Back half of a drone controller's case, 200,000 a year, dusty play. Datum (mm): parting plane's centre, x right, y noseward, z userward. The front half, 125x93, has a 1.5 lip 1.35 in, bosses to z=-6 for 2.2x8 screws at (±22,23), (±50,-34). The circuit board's back, z=-4.1, takes 100 N from sticks at (±38,5), 50 N from the power switch at (0,1.5). AAA cells (10.5x44.5) lie along x at y=10.5, -1, -12.5. Contacts 0.38 thick, 10.6 high, stand at x=25 (9 wide at y=10.5, 20.5 at -6.75) and x=-25 (9 at -12.5, 20.5 at 4.75), 3 mm tabs boardward. The door, 56x40x1.6 plus ear to y=27, flush at z=-22, starts at y=-22, with 8 mm hooks at x=±14 and an M2x12 screw at (0,22) into a 3x4 insert. Shoulder buttons 17.4 wide, reaching z=-6.5, cross the rim at (±39,30.5), turned 16.5°; 2.5 pins at (±14.5,27) end at z=-9. Buzzer: (-36,-21).

Cells, contacts and door all go in from the back, so the bay can be formed from outside in a plain two-plate mould. The material is ABS with a 2 mm wall.

The bay is 34 mm wide and 10.8 mm deep, against 33.5 and 10.5 mm for the largest cells. Its contact slots narrow from 0.8 mm to about 0.54 mm, which steadies the plates.

Under each stick stands a cross 7 mm wide, 0.2 mm below the board. Its drafted top has 11.8 mm², so 100 N gives 8.5 MPa. Two ribs on the bay's roof, 0.1 mm below the board, straddle the power switch and back it up.

The shoulder openings are notches in the rim, which need no slides. The pin sockets have a flared mouth that finds the pins as the case closes. The insert is set from inside in a 6.4 mm boss, with 1 mm of room below it for melted plastic. Its hole is 2.7 mm wide, so the knurl melts 0.15 mm into the plastic all round. In a 3 mm hole, the same as the insert, the knurl would have nothing to bite and the insert would turn or drop out. Seven 2 mm holes let the buzzer out.

The part in build123d (millimetres):

```python
"""Rear shell."""

from functools import cache
from itertools import accumulate
from math import cos, radians, sin, tan
from build123d import *

WALL, RIM_WALL, DRAFT, INNER_DRAFT = 2, 2.5, 3, 0.7  # the wall thickens toward the rim, for lip and rebate
FACE = 11
BACK = 22
CONTOUR = [
    ((0, -14), (0, -6), (0, -8)),
    ((13, -19), (16, -11), (14, -13)),
    ((23.7, -30.8), (29, -20), (28, -22.5)),
    ((31.1, -39), (34.5, -23), (33.5, -25.5)),
    ((41.2, -47.3), (40, -25), (38.5, -28)),
    ((51.3, -51.3), (44, -26.5), (42.5, -29.5)),
    ((58.9, -47.3), (47, -25), (44.5, -28)),
    ((62.1, -36.9), (48.5, -21), (45.5, -23)),
    ((62.4, -22), (48.5, -14), (45.5, -14)),
    ((60.8, -4), (47, -4), (44, -2)),
    ((57.6, 10.8), (43.5, 4), (41.5, 9)),
    ((51.9, 25.3), (38, 8.5), (37, 19)),
    ((41, 42), (29, 10), (28, 25)),
    ((22, 54), (15, 10), (15, 27.5)),
    ((0, 57), (0, 10), (0, 28)),
]
ROLL = (4, 86)  # degrees of a quarter ellipse, from the rim to the flat
NOSE_Y, WAIST_Y, WAIST = 42, -30.8, (60, 28)
SHOULDER_AT, SHOULDER_ANGLE = (39, 30.5), -16.5
SHOULDER = Location((*SHOULDER_AT, 0), SHOULDER_ANGLE)  # x along the right shoulder, y out of it
NOSE = [(14.9, NOSE_Y), (20, 33.8), (20, 32.1), (25, 31.8)]
SHOULDER_SPAN = (-8.9, 9.5)
CORNER = [(70, 15), (70, -60)]
WAIST_FACETS = [[(0, -30.7, 1), (10, -30.7, 1), (0, -27.2, FACE)], [(15.3, -27.2, FACE), (23, -18.3, FACE), (23.7, WAIST_Y, 5.5)]]
REAR_FACETS = [[(0, 41.7, 5), (10, 41.7, 5), (0, 31, BACK)], [(30.5, 32.5, 10), (47, 27.6, 10), (28.7, 26.6, BACK)]]
REAR_WAIST_FACETS = [[(0, -30.2, 11), (10, -30.2, 11), (0, -26.5, BACK)], [(21, -26.5, BACK), (29, -21.5, BACK), (23.7, WAIST_Y, 11)]]
LIP_H = 1.5
LIP_SEAT = 1.2
BOARD_TOP, BOARD_T = -2.5, 1.6
SOUND_AT, SOUND_HOLES, SOUND_D, SOUND_RING = (-36, -21), 6, 2, 3.4
SHELL_SCREWS = [(22, 23), (50, -34)]
CLEAR_D = 2.5
WELL_D = 4.8
WELL_WALL = 1.3
BOSS_FOOT = -6
WELL_FLOOR = 1.8
RIB_T = 1.1
POST_W, POST_T, POST_GAP = 7, 1.4, 0.2  # a cross under each stick takes a hard push off the board
BEARER_X, BEARER_GAP = 5.5, 0.1  # two ribs across the bay's roof do so under the power switch
STICK = (38, 5)
BUMPER_L = 17.4
BUMPER_H = 6.2
BUMPER_Z = -3.4
BUMPER_PLAY = 0.25
PIN_X = -22.5
PIN_Y = -10.3
PIN_D = 2.5
PIN_POINT = 0.6
LEVER_W = 4.6
CELL_PITCH = 11.5
BAY_Y, BAY_L, BAY_W, BAY_DEPTH, BAY_WALL = -1, 47.6, 34, 10.8, 1.5
DOOR_L, DOOR_EDGES, DOOR_T, DOOR_PLAY, DOOR_SCREW, CUP_DEPTH = 56, (-22, 18), 1.6, 0.25, (0, 22), 2
CAPTIVE_PITCH = 0.4
CAPTIVE_L = 12
INSERT_D, INSERT_L, INSERT_BOSS, MELT_ROOM = 3, 4, 6.4, 1  # the door's screw runs in a brass insert, heat-set from inside, so that the screw pulls it into the boss
KNURL_BITE = 0.3  # the insert's hole is narrower than the insert by this, so that the knurl melts into the plastic
SCOOP_AT, SCOOP, SCOOP_DEPTH = (12, 19.2), (8, 4), 2.6  # lets a nail under the door's edge
MARK, MARK_DEPTH, SIGN_X, SIGN = (30, 6.5), 0.3, 11, (4, 1)  # a cell's outline with its poles, sunk in the bay under each cell
HOOK_X = 14
HOOK_W = 8
NAIL_ROOM = (12, 6)  # a notch in the bay's side, to lift the first cell out
PLATE_X = 25
PLATE_W = 9
PLATE_H = 10.6
TAB_W = 3
SLOT_T, SLOT_PLAY = 0.8, 0.5
BOARD_Z = BOARD_TOP - BOARD_T
NOTCH_Z = BUMPER_Z - BUMPER_H / 2 - BUMPER_PLAY
SOCKET_FACES = [BUMPER_Z + way * (LEVER_W / 2 + 0.3) for way in (-1, 1)]
LEDGE_Z = DOOR_T - BACK
CEILING_Z = LEDGE_Z + BAY_DEPTH
CELL_Z = CEILING_Z - PLATE_H / 2
ROOF_Z = CEILING_Z + BAY_WALL
INSERT_Z = CUP_DEPTH + CAPTIVE_L - CAPTIVE_PITCH - BACK
INSERT_FLOOR = INSERT_Z - INSERT_L - MELT_ROOM
SHOULDERS = {1: SHOULDER, -1: Location((-SHOULDER_AT[0], SHOULDER_AT[1], 0), -SHOULDER_ANGLE)}


def other_side(points):
    return [(-p[0], *p[1:]) for p in reversed(points) if p[0]]


def both(points):
    """The right-hand points and their mirror images, in one run."""
    return [*points, *other_side(points)]


def polar(radius, angle):
    return radius * cos(radians(angle)), radius * sin(radians(angle))


def placed(place, x, y):
    return tuple((place * Pos(x, y)).position)[:2]


PINS = both([placed(SHOULDER, PIN_X, PIN_Y)])


def facet(points, inset=0, side=1):
    """The plane of a facet, facing up and out, set back by inset."""
    a, b, c = (Vector(side * x, y, z) for x, y, z in points)
    normal = (b - a).cross(c - a)
    return Plane(a, z_dir=normal * normal.Z).offset(-inset)


def post(d, z0, z1, taper=INNER_DRAFT):
    """A drafted round post or core pin: d across at z0, growing toward z1."""
    wide = d / 2 + abs(z1 - z0) * tan(radians(taper))
    return Solid.make_cone(d / 2, wide, abs(z1 - z0), Plane((0, 0, z0), z_dir=(0, 0, z1 - z0)))


def rod(d, z0, z1):
    """A plain round pin or hole."""
    return Solid.make_cylinder(d / 2, abs(z1 - z0), Plane((0, 0, min(z0, z1))))


def pad(length, width, z0, z1, radius=0, taper=INNER_DRAFT):
    """A drafted block or pocket: length by width at z0, narrowing toward z1."""
    with BuildPart() as block:
        with BuildSketch(Plane((0, 0, z0), x_dir=(1, 0, 0), z_dir=(0, 0, z1 - z0))):
            RectangleRounded(length, width, radius) if radius else Rectangle(length, width)
        extrude(amount=abs(z1 - z0), taper=taper)
    return block.part


def contour(height, inset, share):
    """A level line of the rounded body: share is 0 at the rim and 1 at the flat."""
    rim = [Vector(p) for p in both([row[0] for row in CONTOUR])]
    flat = [Vector(p) for p in both([row[1 if height == FACE else 2] for row in CONTOUR])]
    after, before = rim[1:] + rim[:1], rim[-1:] + rim[:-1]
    run = [0, *accumulate((b - a).length for a, b in zip(rim, after))]
    rim = [p + Vector(0, 0, inset).cross((b - a).normalized()) for a, p, b in zip(before, rim, after)]
    first, last = map(radians, ROLL)
    t = first + (last - first) * share
    inward = (cos(first) - cos(t)) / (cos(first) - cos(last))
    rise = Vector(0, 0, height - inset * WALL / RIM_WALL) * (sin(t) - sin(first)) / (sin(last) - sin(first))
    return Wire([Edge.make_spline([p + (q - p) * inward + rise for p, q in zip(rim, flat)], periodic=True, parameters=run)])


@cache
def pillow(height, inset):
    """The rounded body with both grips."""
    return Solid.make_loft([contour(height, inset * RIM_WALL / WALL, k / 4) for k in range(5)])


def blank(height, inset):
    """The rounded body, with the chamfered waist between its grips, trimmed at nose and shoulders."""
    side = inset * RIM_WALL / WALL
    with BuildPart() as body:
        with Locations((0, WAIST_Y + WAIST[1] / 2)):
            add(pad(WAIST[0], WAIST[1] - 2 * side, 0, height - inset, taper=DRAFT))
        edge, corner = WAIST_FACETS if height == FACE else REAR_WAIST_FACETS
        for plane in (facet(edge, inset), facet(corner, inset), facet(corner, inset, -1)):
            split(bisect_by=plane, keep=Keep.BOTTOM)
        add(pillow(height, inset))
        extrude(nose_outline(side), height + 1, taper=DRAFT, mode=Mode.INTERSECT)
    return body.part


def nose_outline(inset):
    """The outline of nose and shoulders, closed far outside the grips."""
    with BuildSketch() as outline:
        Polygon(*both([*NOSE, *(placed(SHOULDER, x, 0) for x in SHOULDER_SPAN), *CORNER])[::-1], align=None)
        offset(amount=-inset, kind=Kind.INTERSECTION)
    return outline.sketch


def rim(inset):
    """The outline in the parting plane."""
    with BuildSketch() as outline:
        add(Face(contour(FACE, inset, 0)))
        with Locations((0, WAIST_Y + WAIST[1] / 2)):
            Rectangle(WAIST[0], WAIST[1] - 2 * inset)
        add(nose_outline(inset), mode=Mode.INTERSECT)
    return outline.sketch


@cache
def rear_body(inset):
    """The rear half as a solid: its outside, or with inset the room within."""
    with BuildPart() as body:
        add(blank(BACK, inset))
        nose, shoulder = REAR_FACETS
        for plane in (facet(nose, inset), facet(shoulder, inset), facet(shoulder, inset, -1)):
            split(bisect_by=plane, keep=Keep.BOTTOM)
    return Rot(0, 180, 0) * body.part


def bumper_notches():
    """Room for both shoulder buttons in the wall."""
    with BuildPart() as notch:
        with BuildSketch(Plane.XZ):
            with Locations((0, NOTCH_Z / 2)):
                Trapezoid(BUMPER_L + 2 * BUMPER_PLAY + 0.2, -NOTCH_Z, 89, rotation=180)
            fillet(vertices().group_by(Axis.Y)[0], 1.6)
        extrude(amount=RIM_WALL + 0.9, both=True)
    return [place * notch.part for place in SHOULDERS.values()]


SLOTS = [(end, BAY_Y + end * y, w) for end in (1, -1) for y, w in ((CELL_PITCH, PLATE_W), (-CELL_PITCH / 2, PLATE_W + CELL_PITCH))]
CELLS = [(BAY_Y + CELL_PITCH, 1), (BAY_Y, -1), (BAY_Y - CELL_PITCH, 1)]  # each cell's place across the bay, and the way its plus end points


def door_outline(grow):
    with BuildSketch() as outline:
        with Locations((0, sum(DOOR_EDGES) / 2)):
            RectangleRounded(DOOR_L + 2 * grow, DOOR_EDGES[1] - DOOR_EDGES[0] + 2 * grow, 3 + grow)
        with Locations((0, DOOR_SCREW[1] - 5)):
            SlotCenterToCenter(10, 10 + 2 * grow, rotation=90)
    return outline.sketch


@cache
def bay_housing():
    """The block that the battery bay, the door's ledge and the screw wells are sunk in."""
    with BuildPart() as housing:
        with Locations((0, BAY_Y)):
            add(pad(2 * (PLATE_X + 0.5 + BAY_WALL), BAY_W + 2 * BAY_WALL, 1 - BACK, ROOF_Z, 1))
        with Locations((0, BAY_Y - BAY_W / 2)):
            add(pad(*(side + 2 * BAY_WALL for side in NAIL_ROOM), 1 - BACK, CELL_Z + 1 + BAY_WALL, 2.5))
        with Locations(SCOOP_AT):
            add(pad(*(side + 2 * BAY_WALL for side in SCOOP), 1 - BACK, SCOOP_DEPTH + BAY_WALL - BACK, 2.5))
        with BuildSketch(Plane.XY.offset(1 - BACK)):
            add(door_outline(DOOR_PLAY + 1.2))
        extrude(amount=DOOR_T + 0.5)
        with Locations(DOOR_SCREW):
            add(post(WELL_D + 5, LEDGE_Z + CUP_DEPTH + 1.3, 1 - BACK))
            add(post(INSERT_BOSS, INSERT_Z, LEDGE_Z))
        with Locations((DOOR_SCREW[0], DOOR_SCREW[1] - INSERT_BOSS / 2)):  # a rib ties that boss to the bay
            add(pad(RIB_T + 0.1, INSERT_BOSS / 2, LEDGE_Z, CEILING_Z))
        with Locations(*both(SHELL_SCREWS)):
            add(post(WELL_D + 2 * WELL_WALL, BOSS_FOOT, -BACK))
    return housing.part


def cell_mark():
    """A cell's outline, with its plus end toward x."""
    with BuildSketch() as mark:
        RectangleRounded(*MARK, 0.5)
        with Locations((MARK[0] / 2, 0)):
            RectangleRounded(3, 2.5, 0.5)
        with Locations((-SIGN_X, 0), (SIGN_X, 0), Location((SIGN_X, 0, 0), 90)):
            Rectangle(*SIGN, mode=Mode.SUBTRACT)
    return mark.sketch


@cache
def bay_hollows():
    """All that is sunk into the back from outside."""
    with BuildPart() as hollows:
        with Locations((0, BAY_Y)):
            add(pad(BAY_L, BAY_W, LEDGE_Z, CEILING_Z))
        with Locations((0, BAY_Y - BAY_W / 2)):
            add(pad(*NAIL_ROOM, LEDGE_Z, CELL_Z + 1, 1))
        with Locations((0, BAY_Y - CELL_PITCH / 2), (0, BAY_Y + CELL_PITCH / 2)):
            add(pad(BAY_L - 10, RIB_T + 0.2, CEILING_Z, CELL_Z + 1.5), mode=Mode.SUBTRACT)
        for end, y, width in SLOTS:
            with Locations((end * (PLATE_X + 0.11), y)):
                add(pad(SLOT_T, width + SLOT_PLAY, LEDGE_Z, CEILING_Z))
            with Locations((end * (PLATE_X - 1), y)):
                add(pad(2.2, width - 1.6, LEDGE_Z, CEILING_Z))
            with Locations((end * (PLATE_X - 0.1), y)):
                add(pad(1, TAB_W + 0.5, CEILING_Z, ROOF_Z))
        with BuildSketch(*[Plane((0, y, CEILING_Z), x_dir=(way, 0, 0)) for y, way in CELLS]):
            add(cell_mark())
        extrude(amount=MARK_DEPTH)
        with BuildSketch(Plane.XY.offset(-BACK)):
            add(door_outline(DOOR_PLAY))
        extrude(amount=DOOR_T)
        with Locations(SCOOP_AT):
            add(pad(*SCOOP, -BACK, SCOOP_DEPTH - BACK, 1, DRAFT))
        with Locations(*both([(HOOK_X, DOOR_EDGES[0] - DOOR_PLAY + 2.5)])):
            add(pad(HOOK_W + 0.8, 5, LEDGE_Z, LEDGE_Z + 2.4, taper=0))
        with Locations(DOOR_SCREW):
            add(post(WELL_D + 2.7, LEDGE_Z + CUP_DEPTH - 0.2, LEDGE_Z))
            add(post(CLEAR_D, INSERT_FLOOR, LEDGE_Z))  # room for the thread once it is undone
        with Locations(*both(SHELL_SCREWS)):
            add(post(WELL_D, BOSS_FOOT - WELL_FLOOR, -BACK))
            add(post(CLEAR_D, BOSS_FOOT, BOSS_FOOT - WELL_FLOOR))
        with Locations(SOUND_AT), Locations((0, 0), *[polar(SOUND_RING, 360 * k / SOUND_HOLES) for k in range(SOUND_HOLES)]):
            add(post(SOUND_D, WALL - BACK + 0.2, -BACK))
    return hollows.part


@cache
def make_rear_shell():
    with BuildPart() as fittings:
        add(bay_housing())
        with Locations(*both(SHELL_SCREWS[1:])):
            add(pad(32, RIB_T + 0.1, -BACK, BOSS_FOOT - 3))
        with Locations(*PINS):
            add(post(PIN_D + 2.4, SOCKET_FACES[0], -BACK))
        for side, pin in zip((1, -1), PINS):  # a rib ties each socket to the nose's root
            with Locations(Location(Vector(pin), 90 - side * 50)), Locations((4, 0)):
                add(pad(6, RIB_T + 0.4, -BACK, SOCKET_FACES[0] - 1))
        with Locations(*both([(BEARER_X, BAY_Y)])):
            add(pad(RIB_T + 0.1, BAY_W + BAY_WALL, ROOF_Z, BOARD_Z - BEARER_GAP))
        with Locations(*both([STICK])), PolarLocations(0, 2, 0, 180):
            add(pad(POST_W, POST_T, -BACK, BOARD_Z - POST_GAP))
        add(rear_body(WALL / 2), mode=Mode.INTERSECT)
    with BuildPart() as shell:
        add(rear_body(0))
        add(rear_body(WALL), mode=Mode.SUBTRACT)
        extrude(rim(LIP_SEAT), LIP_H + 0.2, dir=(0, 0, -1), mode=Mode.SUBTRACT)
        add(bumper_notches(), mode=Mode.SUBTRACT)
        add(fittings.part)
        add(bay_hollows(), mode=Mode.SUBTRACT)
        with Locations(DOOR_SCREW):
            add(rod(INSERT_D - KNURL_BITE, INSERT_FLOOR, INSERT_Z), mode=Mode.SUBTRACT)
        with Locations(*both([(HOOK_X, DOOR_EDGES[0] - DOOR_PLAY - 1)])):
            add(pad(HOOK_W + 0.8, 2, WALL - BACK, LEDGE_Z + 2.4, taper=0), mode=Mode.SUBTRACT)
        with Locations(*PINS):
            add(post(PIN_D + 0.3, SOCKET_FACES[0], WALL - BACK + 0.5, taper=-INNER_DRAFT), mode=Mode.SUBTRACT)
            add(post(PIN_D, SOCKET_FACES[0] - PIN_POINT, SOCKET_FACES[0], taper=45), mode=Mode.SUBTRACT)
    return shell.part


result = make_rear_shell()
```
